The poppet and bellows of a hand-operated vacuum valve lift out of its barrel under a removable bonnet. This part is the barrel's half of that joint. Heights count from the barrel's shoulder, along the stem axis.

- Barrel: 304 steel, Ø66 outside, Ø50.8 bore, with a Ø54.9 x 3 mm spigot above the shoulder. The joint is permanent.
- Bonnet: its face lies at 15 mm. Twelve evenly spaced M5 bolts on Ø64.5 reach 7.3 mm below it.
- Seal: a copper ring, Ø57 x Ø50 x 2 mm, centred on the bonnet's face plane. The bonnet bites it with a Ø52.5 knife edge, 0.65 mm behind its face.
- Passage: the Ø47 poppet and bellows.
- Room: Ø79 at most, to clear the nuts of the side port.
- Load: 3.8 kN lifting the bonnet when the knob is forced shut.
- Helium leak: 1e-9 mbar·l/s at most, after baking at 200 °C.
- Quantity: 2,000 a year.

The flange has to join the barrel for good and give the bonnet a bakeable metal seal. I turn it from 304 bar, which welds to the 304 barrel without filler, then drill and tap it.

A Ø55 x 3 mm socket centres it on the spigot. The Ø50.8 bore runs flush with the barrel's, so the seam can be welded from inside and the spigot's clearance stays shut off from the vacuum. The poppet passes with 1.9 mm to spare all round.

The Ø52.5 knife edge mirrors the bonnet's. Its tip lies 0.65 mm below the face, safe when the flange is set down on a bench. The Ø57 recess wall holds the copper as it spreads. The weld seam is 10.8 mm from the recess floor, which keeps its heat away from the edge.

Twelve M5 threads, 8.5 mm deep, take the bolts' 7.3 mm without bottoming. Each carries 3,800 / 12 = 320 N of the lifting load. Ø74 leaves 2.25 mm of steel outside them.

The model, in FreeCAD:

```python
"""Top flange."""

from math import radians, tan
import FreeCAD as App
import Part
from FreeCAD import Vector

EDGE = 0.3  # broken edges and lead-ins
RIM = 0.5  # chamfer on flange rims and shaft ends
KNIFE_D, KNIFE_TIP, KNIFE_FLOOR = 41.9, 0.65, 1.2  # every knife edge is cut with its floor: diameter +-0.1, tip +-0.05, Ra 0.8
KNIFE_OUTER, KNIFE_INNER = 20, 30  # flanks, to the face and to the axis
KNIFE_FOOT_D = KNIFE_D - 2 * (KNIFE_FLOOR - KNIFE_TIP) * tan(radians(KNIFE_INNER))
CHAMBER_D = 50.8
SPIGOT_D, SPIGOT_L = 55, 3  # locates the top flange
FLANGE_D = 74
FLANGE_T = 15
GASKET_D = 57
GASKET_BORE = 50
BONNET_KNIFE_D = 52.5
BONNET_FOOT_D = BONNET_KNIFE_D - (KNIFE_D - KNIFE_FOOT_D)
BONNET_HEEL_D = BONNET_KNIFE_D + 2 * (KNIFE_FLOOR - KNIFE_TIP) / tan(radians(KNIFE_OUTER))
BOLTS, BOLT_CIRCLE = 12, 64.5  # as much bolt section to each mm of knife edge as a DN40 CF flange has
BOLT_D = 5
BOLT_PITCH = 0.8
TAP_DEPTH, TAP_DRILL_DEPTH, DRILL_POINT = 8.5, 10.5, 140


def rims(shape, d, *levels):
    """The circular edges of diameter d that lie at these levels."""
    circles = [e for e in shape.Edges if isinstance(e.Curve, Part.Circle)]
    return [e for e in circles if abs(2 * e.Curve.Radius - d) < 1e-3 and any(abs(e.Curve.Center.z - z) < 1e-3 for z in levels)]


def turned(points):
    """The solid of revolution about Z of a closed (radius, z) profile."""
    outline = [Vector(r, 0, z) for r, z in points]
    face = Part.Face(Part.makePolygon(outline + outline[:1]))
    return face.revolve(Vector(0, 0, 0), Vector(0, 0, 1), 360)


def drilled_hole(d, depth):
    """A blind hole from z = 0 down to the drill's point."""
    return turned([(0, 0), (0, -depth), (d / 2, d / 2 / tan(radians(DRILL_POINT / 2)) - depth), (d / 2, 0)])


def tapped_hole(d, pitch):
    """A blind thread from z = 0 downward."""
    thread = Part.makeCylinder(d / 2, TAP_DEPTH, Vector(0, 0, -TAP_DEPTH))
    return drilled_hole(d - pitch, TAP_DRILL_DEPTH).fuse(thread).removeSplitter()


def knife_recess(inner_d):
    """The room for half of the bonnet gasket, from z = 0 downward."""
    return turned([(inner_d / 2, 0), (inner_d / 2, -KNIFE_FLOOR), (BONNET_FOOT_D / 2, -KNIFE_FLOOR), (BONNET_KNIFE_D / 2, -KNIFE_TIP),
                   (BONNET_HEEL_D / 2, -KNIFE_FLOOR), (GASKET_D / 2, -KNIFE_FLOOR), (GASKET_D / 2, 0)])


flange = Part.makeCylinder(FLANGE_D / 2, FLANGE_T)
flange = flange.cut(Part.makeCylinder(CHAMBER_D / 2, FLANGE_T))
flange = flange.cut(Part.makeCylinder(SPIGOT_D / 2, SPIGOT_L))
flange = flange.cut(knife_recess(GASKET_BORE).translated(Vector(0, 0, FLANGE_T)))

bolt_hole = tapped_hole(BOLT_D, BOLT_PITCH).translated(Vector(BOLT_CIRCLE / 2, 0, FLANGE_T))
for i in range(BOLTS):
    flange = flange.cut(bolt_hole.rotated(Vector(0, 0, 0), Vector(0, 0, 1), i * 360 / BOLTS))
flange = flange.removeSplitter()

flange = flange.makeChamfer(RIM, rims(flange, FLANGE_D, 0))
flange = flange.makeChamfer(EDGE, rims(flange, FLANGE_D, FLANGE_T) + rims(flange, SPIGOT_D, 0))

result = flange
Part.show(result)
```
